- Carries a spray nozzle's hanging tube under a drone's motor pod, by way of a rubber sleeve that lets the tube give when it is knocked.
- Datum: z = 0 is the pod's machined seat, 36 mm in diameter; z runs down the tube.
- The seat has two M3 threads, 12 mm either side of the axis. The screws are M3 x 12 with heads 5.5 mm wide and 3 mm high.
- The sleeve has a bore of 15 mm, an outside of 22 mm and a length of 48 mm. It is pushed and bonded on.
- The hanging tube is 16 mm in diameter. It starts at z = 38, inside the sleeve.
- Before the rubber gives, it passes on up to 3 N m of bending.
- Pesticides, water and sun.
- 2,000 a year.

The piece is round and sits in pesticide, so I turn it from acetal bar, which doesn't corrode and needs no coating. That also saves a mould. The bar is a black, UV-stabilised grade, because sun makes natural acetal chalky and brittle.

A flange of 34 mm sits on the seat. Its spigot is 16 mm, like the hanging tube, so the sleeve stretches by 1 mm on both. Two grooves, 14.6 mm in diameter, let the rubber sink in and hold against a pull. Glue takes poorly on acetal, so the spigot is roughened and wiped with a primer for such plastics before the sleeve is bonded on. The spigot ends at z = 32, which leaves 6 mm of free rubber before the tube. That is where it bends.

The screws are only 12 mm from the axis, so the sleeve's foot overlaps their heads. I therefore make the flange 14 mm thick and sink the heads in recesses 7 mm deep, clear of the rubber. The 7 mm below leaves 5 mm of screw in the pod.

A 10 mm bore runs through. At a groove, 3 N m on 238 mm³ gives 13 MPa, which is low for acetal.

CAD program (CadQuery, mm):

```python
"""Nozzle mount."""

import cadquery as cq

CLEAR = {3: 3.4, 4: 4.5, 5: 5.5}
LEAD_IN = 0.5
NOZZLE_SCREW_Y = 12
MOUNT_D, MOUNT_H, MOUNT_SPIGOT, MOUNT_SEAT, MOUNT_BORE = 34, 14, 18, 7, 10
MOUNT_RINGS, MOUNT_RING_W, MOUNT_RING_D = (4, 10), 3, 14.6  # grooves up the spigot, into which the sleeve sinks
DROP_D = 16
FLEX_D = 22


def half_section(profile):
    """The sketch to revolve, from (diameter, station) points."""
    return cq.Workplane("XZ").polyline([(d / 2, z) for d, z in profile]).close()


def ring(outside, bore, height):
    return cq.Workplane("XY").circle(outside / 2).circle(bore / 2).extrude(height)


MOUNT_OUTSIDE = [(DROP_D - 2 * LEAD_IN, MOUNT_H + MOUNT_SPIGOT), (DROP_D, MOUNT_H + MOUNT_SPIGOT - LEAD_IN), (DROP_D, MOUNT_H), (MOUNT_D - 2, MOUNT_H), (MOUNT_D, MOUNT_H - 1), (MOUNT_D, 0)]

mount = half_section([*MOUNT_OUTSIDE, (MOUNT_BORE, 0), (MOUNT_BORE, MOUNT_H + MOUNT_SPIGOT)]).revolve(360, (0, 0, 0), (0, 1, 0))
for z in MOUNT_RINGS:
    mount = mount.cut(ring(FLEX_D, MOUNT_RING_D, MOUNT_RING_W).translate((0, 0, MOUNT_H + z)))
mount = (
    mount.copyWorkplane(cq.Workplane("XY", origin=(0, 0, MOUNT_H)))
    .pushPoints([(0, NOZZLE_SCREW_Y), (0, -NOZZLE_SCREW_Y)])
    .cboreHole(CLEAR[3], 6, MOUNT_H - MOUNT_SEAT)
)

result = mount
```
